- Drives a corded rubber track in mud and grit, at up to 100 rpm.
- Datum: the axis, and the track's middle plane.
- Track: ten links a turn; its inner face lies at radius 90. Two rows of lugs, 27 apart, each 26 high, 42 long at the root and 3 at the tip.
- Hub: a steel disc of 78, its inner face 22.2 outboard of the middle plane. Three M5 bolts on radius 32, 120° apart, tightened to 4 N m.
- A fixed bearing nose, 50 diameter, enters from inboard to 6 beyond the middle plane.
- A frame plate stands 28 inboard of the middle plane.
- Peak torque 45 N m, both ways: about 520 N at the lugs' roots.
- Made 600 times a year.

Ten hollow points on both sides of a web would be slow to machine, and 600 a year is enough for a mould. I choose PA6-GF30 in a two-plate mould that parts in the web's middle, with 1° of draft on walls and ribs.

A rim 23 mm wide runs between the lug rows with 2 mm to spare each side. The star is 50 mm wide, so it overlaps both rows and passes the frame plate with 3 mm. Its round tips, radius 5, reach to 89.5 mm and push the lugs near their roots, where the rubber is thickest. The points stay slim so that the lugs' tips can pass.

The points' walls grow from 2.8 mm at the edge to 3.7 at the web. Ten ribs carry the torque in to a ring round the hub's disc.

The 52 mm bore clears the nose. Three bosses have holes for 7 mm steel sleeves, which take the bolts' clamping force off the plastic.

CAD program (CadQuery, mm):

```python
"""Sprocket. The star's round tips push the track's lugs at their roots, on both sides; the rim runs between the two rows."""

import math
import cadquery as cq

SPROCKET_R = 90
TEETH = 10
RIM_W, WEB_T, RIB_T, DRAFT = 23, 3.6, 2.8, 1
SLOPE = math.tan(math.radians(DRAFT))
STAR_W, STAR_TIP_R, STAR_ROOT_R, POINT_R, POINT_BASE = 50, 89.5, 60, 5, 20
SPROCKET_BORE, BOSS_D = 52, 11.5
HUB_BOLT_R, HUB_BOLT_ANGLES = 32, (10, 130, 250)
LIMITER_D, LIMITER_L = 7, 24  # steel sleeves take the hub bolts' pull off the plastic
HUB_D = 78


def polar(r, degrees, about=(0, 0)):
    return (about[0] + r * math.cos(math.radians(degrees)), about[1] + r * math.sin(math.radians(degrees)))


def wrap(circles):
    """Where a taut line round the circles (centre, radius), taken anticlockwise, meets and leaves each: (centre, radius, from, to)."""
    leaves = []
    for (a, ra), (b, rb) in zip(circles, [*circles[1:], circles[0]]):
        leaves.append(math.degrees(math.atan2(b[1] - a[1], b[0] - a[0]) - math.acos((ra - rb) / math.dist(a, b))))
    return [(c, r, leaves[k - 1], leaves[k - 1] + (leaves[k] - leaves[k - 1]) % 360) for k, (c, r) in enumerate(circles)]


def taut_line(circles, z):
    """That line as a closed wire, at height z."""
    line = cq.Workplane("XY", origin=(0, 0, z))
    for k, (c, r, start, end) in enumerate(wrap(circles)):
        meets = polar(r, start, c)
        line = line.lineTo(*meets) if k else line.moveTo(*meets)
        line = line.threePointArc(polar(r, (start + end) / 2, c), polar(r, end, c))
    return line.close().val()


def round_piece(*points):
    """A round piece from half its section, in (radius, z) points, revolved about z."""
    return cq.Workplane("XZ").polyline(points).close().revolve(360, (0, 0, 0), (0, 1, 0))


def drafted_ring(inner, outer, width):
    """A ring that has these radii at its two ends and thickens toward the parting."""
    grow = SLOPE * width / 2
    return round_piece((inner, -width / 2), (outer, -width / 2), (outer + grow, 0), (outer, width / 2), (inner, width / 2), (inner - grow, 0))


def drafted_rib(start, end, width):
    """A radial rib along x, to both sides of the web."""
    tip, root = RIB_T / 2 - 0.3, RIB_T / 2 - 0.3 + SLOPE * width / 2
    return (
        cq.Workplane("YZ", origin=(start, 0, 0))
        .polyline([(-tip, -width / 2), (tip, -width / 2), (root, 0), (tip, width / 2), (-tip, width / 2), (-root, 0)])
        .close()
        .extrude(end - start)
    )


def rim_and_web(radius, centre):
    """centre is half the section of the wheel's middle, from the parting round to the web."""
    outer = radius - SLOPE * RIM_W / 2
    inner = outer - RIB_T - 0.4
    half = [*centre, (inner - SLOPE * (RIM_W - WEB_T) / 2, WEB_T / 2), (inner, RIM_W / 2), (outer, RIM_W / 2), (radius, 0)]
    return round_piece(*half, *[(r, -z) for r, z in half[-2:0:-1]])


def star_point(inset, z=0):
    """One point of the sprocket's star, drawn that far inside its outer face at the parting."""
    return taut_line([((STAR_TIP_R - POINT_R, 0), POINT_R - inset), ((STAR_ROOT_R - RIB_T, 0), POINT_BASE / 2 - inset)], z)


grow, ring_r = SLOPE * STAR_W / 2, HUB_D / 2 + 0.15
boss_h = LIMITER_L - WEB_T / 2

outside = cq.Solid.makeLoft([star_point(0), star_point(grow, STAR_W / 2)], True)
inside = cq.Solid.makeLoft([star_point(2 * grow + RIB_T), star_point(grow + RIB_T, STAR_W / 2)], True)
point = (
    cq.Workplane(obj=outside)
    .cut(cq.Workplane(obj=inside))
    .cut(cq.Workplane("XY").circle(STAR_ROOT_R - RIB_T / 2).extrude(STAR_W, both=True))
    .mirror("XY", union=True)
)
spoke = drafted_rib(ring_r + 1, STAR_ROOT_R - 1, STAR_W - 2)

# a round boss with a 6 mm wide neck out to the ring
neck_l = ring_r + 1.5 - HUB_BOLT_R
neck_x = math.sqrt((BOSS_D / 2) ** 2 - 3**2)
boss = (
    cq.Workplane("XY", origin=(HUB_BOLT_R, 0, 0))
    .moveTo(neck_x, -3)
    .lineTo(neck_l, -3)
    .lineTo(neck_l, 3)
    .lineTo(neck_x, 3)
    .threePointArc((-BOSS_D / 2, 0), (neck_x, -3))
    .close()
    .extrude(boss_h, taper=DRAFT / 2)
)
limiter = cq.Workplane(
    obj=cq.Solid.makeCone(LIMITER_D / 2, LIMITER_D / 2 + 0.25, LIMITER_L, cq.Vector(HUB_BOLT_R, 0, -WEB_T / 2))
)

sprocket = rim_and_web(SPROCKET_R, [(SPROCKET_BORE / 2, 0), (SPROCKET_BORE / 2, WEB_T / 2)])
for r in (ring_r, STAR_ROOT_R - RIB_T):
    sprocket = sprocket.union(drafted_ring(r, r + RIB_T, STAR_W))
for k in range(TEETH):
    sprocket = sprocket.union(point.rotate((0, 0, 0), (0, 0, 1), k * 360 / TEETH))
    sprocket = sprocket.union(spoke.rotate((0, 0, 0), (0, 0, 1), (k + 0.5) * 360 / TEETH))
for angle in HUB_BOLT_ANGLES:  # the hub's disc lies on three bosses, inside the ring
    sprocket = sprocket.union(boss.rotate((0, 0, 0), (0, 0, 1), angle))
    sprocket = sprocket.cut(limiter.rotate((0, 0, 0), (0, 0, 1), angle))

result = sprocket
```
